At 2,800 rpm and up to 0.4 N m, this part joins the plastic blade disc of a robotic mower to its motor, just under the motor's shaft seal, in wet clippings. With the shaft's lower end as datum, the shaft is 8 mm with a flat to 7 mm along its last 11 mm and an M4 thread in its end; the disc is 3 mm thick with its top face 3 mm up, a centre hole of 12.8 mm and three M4 screws from below on a 23 mm circle; the seal sits in a round boss, about 27 mm across, whose face is 11.5 mm up, and screw heads round it leave 38 mm of diameter. Owners and workshops may take the disc off several times, and 30,000 a year are needed.

Threads that are opened again and a bore that must not wear loose speak for metal, and the volume speaks for die casting. Zinc casts the D bore without machining, at 8.06 mm by its end wall and, with 0.6° of draft, 8.27 mm at its mouth. Only the three M4 holes are drilled and tapped, 7 mm deep in bosses.

The flat that carries the torque is 10 mm long, but its draft makes it bear first near the end wall. At 0.4 N m that is about 230 N on one half of the flat: 9 MPa if the whole length bore, and about 43 MPa if only the lowest 2 mm do. Zinc yields at about 200 MPa, so the flat holds. A 3 mm end wall under the bore takes the screw that pulls the hub onto the shaft.

A short spigot centres the disc, and the disc's top seats on the hub's outer ring and on the bosses. Between them the casting is a web 2.5 mm thick.

Above the web the ring runs on as a rim that reaches 2.5 mm up round the seal's boss with about 1.5 mm of gap. Spinning, it throws water and clippings outward before they get to the seal. At 33.4 mm across it clears the screw heads.

CAD program (FreeCAD, mm):

```python
"""Disc hub, the same way up as on the motor. The shaft's lower end is at z = 48."""

import math
import FreeCAD as App
import Part
from FreeCAD import Vector

WALL = 3
CLEAR = 4.5
BLADES = 3
DISC_SEAT = 51
HUB_TOP = 58
HUB_SCREW_R = 11.5


def tan(degrees):
    return math.tan(math.radians(degrees))


def polar(radius, count, start=0):
    return [(radius * math.cos(a), radius * math.sin(a)) for a in (math.radians(start + 360 * k / count) for k in range(count))]


def peg(d, root, tip, draft=0.6):
    """A boss or core pin along z, d across at its tip and wider toward its root."""
    seat, axis = Vector(0, 0, root), Vector(0, 0, tip - root)
    length = abs(tip - root)
    return Part.makeCone(d / 2 + length * tan(draft), d / 2, length, seat, axis) if draft else Part.makeCylinder(d / 2, length, seat, axis)


def rib(length, thick, root, tip, draft=0.6):
    """A wall along x that stands from root to tip, thick at its tip."""
    more = 2 * abs(tip - root) * tan(draft)
    wires = []
    for z, m in ((root, more), (tip, 0)):
        x, y = (length + m) / 2, (thick + m) / 2
        wires.append(Part.makePolygon([Vector(-x, -y, z), Vector(x, -y, z), Vector(x, y, z), Vector(-x, y, z), Vector(-x, -y, z)]))
    return Part.makeLoft(wires, True, True)


def section(points):
    """A face from corner points; they are radius and height, for a revolve."""
    return Part.Face(Part.makePolygon([Vector(r, 0, z) for r, z in [*points, points[0]]]))


def flatted(d, mouth, floor):
    """The core pin of a D bore for an 8 mm shaft with a flat at 7."""
    return peg(d, mouth, floor).common(rib(2 * d - 2, 2 * d, mouth, floor).translated(Vector(-d / 2, 0, 0)))


def at(spots, *bodies):
    """Copies of the bodies at each spot."""
    return [body.translated(Vector(*spot, 0)) for spot in spots for body in bodies]


HUB_LOW, SLINGER = DISC_SEAT - 6, HUB_TOP + 4
tapped = True

spigot = [(CLEAR / 2, HUB_LOW), (5.8, HUB_LOW), (6.2, HUB_LOW + 0.4), (6.35, HUB_TOP - 2.5), (14.6, HUB_TOP - 2.5), (14.8, DISC_SEAT), (16.4, DISC_SEAT)]
hub = section([*spigot, (16.7, SLINGER), (15, SLINGER), (14.8, HUB_TOP), (CLEAR / 2, HUB_TOP)]).revolve(Vector(0, 0, 0), Vector(0, 0, 1), 360)  # with the slinger rim
hub = hub.fuse(at(polar(HUB_SCREW_R, BLADES, 60), peg(7.6, HUB_TOP - 1, DISC_SEAT, 1))).removeSplitter()
hub = hub.cut(flatted(8.06, HUB_TOP + 1, HUB_LOW + WALL))
if tapped:
    hub = hub.cut(at(polar(HUB_SCREW_R, BLADES, 60), peg(4, DISC_SEAT, HUB_TOP, 0)))

result = hub.removeSplitter()
Part.show(result)
```
